A shirt is pulled over this board and printed on it, with an area up to 350 x 400 mm; the neck opening lies at the outer end. The board rests on a steel plate 200 mm wide that spans 500 to 840 mm from the press's axis and is itself welded to an 80 mm wide arm. Six 4 mm screws come up through the plate and enter 13 mm, at 525, 670 and 815 mm, 78 mm either side of centre. A stop on the arm reaches out to 416 mm. The lower jaw of the screen clamp, when down, reaches out to 417 mm, with its underside 14 mm above the plate. The squeegee may press with 150 N anywhere, and ink and damp cloths are about. Each press has four, which makes 4,000 a year.

Flat, smooth and cheap points to MDF with melamine faces, cut on a router. The board is 450 mm wide, which leaves 50 mm beside the print, and starts at 420 mm, 4 mm clear of the stop and 3 mm clear of the lowered jaw. A print 350 mm wide has 470 mm of board under it before the shoulders cut in.

At the outer end a tongue, narrowing to 72 mm at its tip, goes into the shirt's neck. Corners and shoulders have 50 mm radii, and the two corners of the tip 3 mm, so the cloth slides on without catching.

Thickness is 18 mm. With 150 N on the side edge, 185 mm from the arm, a strip only 100 mm wide sees 5 MPa. It also gives the screws depth: the pilot holes are 2.8 mm wide and 14 mm deep, so 4 mm of board stays whole above them. Left bare, the routed edge would take up water from the damp cloths and swell, so it is sealed all round with two coats of polyurethane varnish. The first raises the fibres and is sanded smooth before the second, so that the cloth still slides over the edge.

The part in CadQuery (millimetres):

```python
"""Platen. MDF with melamine faces; the routed edge gets two coats of varnish all round."""

import cadquery as cq

PLATEN_X, PLATEN_L, PLATEN_W, PLATEN_T, PLATEN_R = 420, 550, 450, 18, 50
TONGUE_L, TONGUE_W, TONGUE_ROOT, SHOULDER_DROP = 58, 72, 104, 22
SEAT_X = 670
PLATEN_SCREWS = [(SEAT_X + x, y) for x in (-145, 0, 145) for y in (-78, 78)]
PILOT_D = 2.8
PILOT_DEPTH = 14

tip = PLATEN_X + PLATEN_L
root = tip - TONGUE_L
half = [(PLATEN_X, PLATEN_W / 2), (root - SHOULDER_DROP, PLATEN_W / 2), (root, TONGUE_ROOT / 2), (tip, TONGUE_W / 2)]
outline = [(x, -y) for x, y in half] + half[::-1]

platen = (
    cq.Workplane("XY")
    .polyline(outline)
    .close()
    .extrude(PLATEN_T)
    .edges("|Z and (not >X)")
    .fillet(PLATEN_R)
    .edges("|Z and >X")
    .fillet(3)
)
pilots = cq.Workplane("XY").pushPoints(PLATEN_SCREWS).circle(PILOT_D / 2).extrude(PILOT_DEPTH)

result = platen.cut(pilots)
```
